Ten separate blades make up a fan rotor that runs at 7000 rpm. Two of these parts, one in front of the blades and one behind, clamp the blade roots and drive them.
- Blade root: T-shaped. Its foot is 44 mm long along the shaft and lies between radii of 25 and 34.9 mm. Its neck is 31.6 mm long and runs out to a radius of 45 mm.
- Each blade pulls outward with 6.4 kN at full speed.
- Shaft: 20 mm, with a 6 x 6 mm key; peak torque 25 N·m.
- A 25 mm shoulder stops the stack behind, and a 56 mm nut tightens it in front.
- The same part should serve on both sides.
- It must run true. 40 a year.

All ten blades hang on a rim, so the hub's main job is to be an unbroken ring. I turn each half from 6061 bar, which keeps bore, recess and rim true to each other.

A recess of 35 mm radius and 6 mm depth takes one end of the blades' feet. Two recesses and the 32 mm between the halves make 44 mm, so the nut clamps the feet, and the necks stay 0.2 mm clear on each side.

Outside the recess stands a 10 mm rim, up to the necks' own radius of 45 mm. Each half holds 3.2 kN a blade, or 32 kN in all, which is a hoop tension of 32/2π = 5.1 kN. If the 10 x 6 mm rim carried that alone it would see 85 MPa; the 12 mm disc behind it shares the load.

The half is 18 mm thick, with a bevelled outer edge. The 20 mm bore is broached for the key, 12.8 mm from the axis to its floor. Front and back halves are identical.

The part in CadQuery (millimetres):

```python
"""Fan hub half."""

import cadquery as cq

FAN_HUB_R = 45
FAN_HUB_T = 18
ROOT_R = (25, 35)
ROOT_NECK = 32
ROOT_FOOT = 44
FAN_SHAFT = 20
FAN_KEY = 6


def turned(profile):
    """A solid of revolution about z, from the corners (radius, z) of its section."""
    return cq.Workplane("XZ").polyline(profile).close().revolve(360, (0, 0, 0), (0, 1, 0))


HUB_OUTSIDE = [(FAN_HUB_R, 0), (FAN_HUB_R, FAN_HUB_T - 6), (FAN_HUB_R - 8, FAN_HUB_T)]
HUB_BORE = [(ROOT_R[1], 0), (ROOT_R[1], (ROOT_FOOT - ROOT_NECK) / 2), (FAN_SHAFT / 2, (ROOT_FOOT - ROOT_NECK) / 2), (FAN_SHAFT / 2, FAN_HUB_T)]
KEYWAY = FAN_SHAFT / 2 + 2.8  # DIN 6885, 6 x 6

result = turned(HUB_OUTSIDE + HUB_BORE[::-1]).cut(
    cq.Workplane("XY").box(KEYWAY, FAN_KEY, FAN_HUB_T, centered=(False, True, False))
)
```
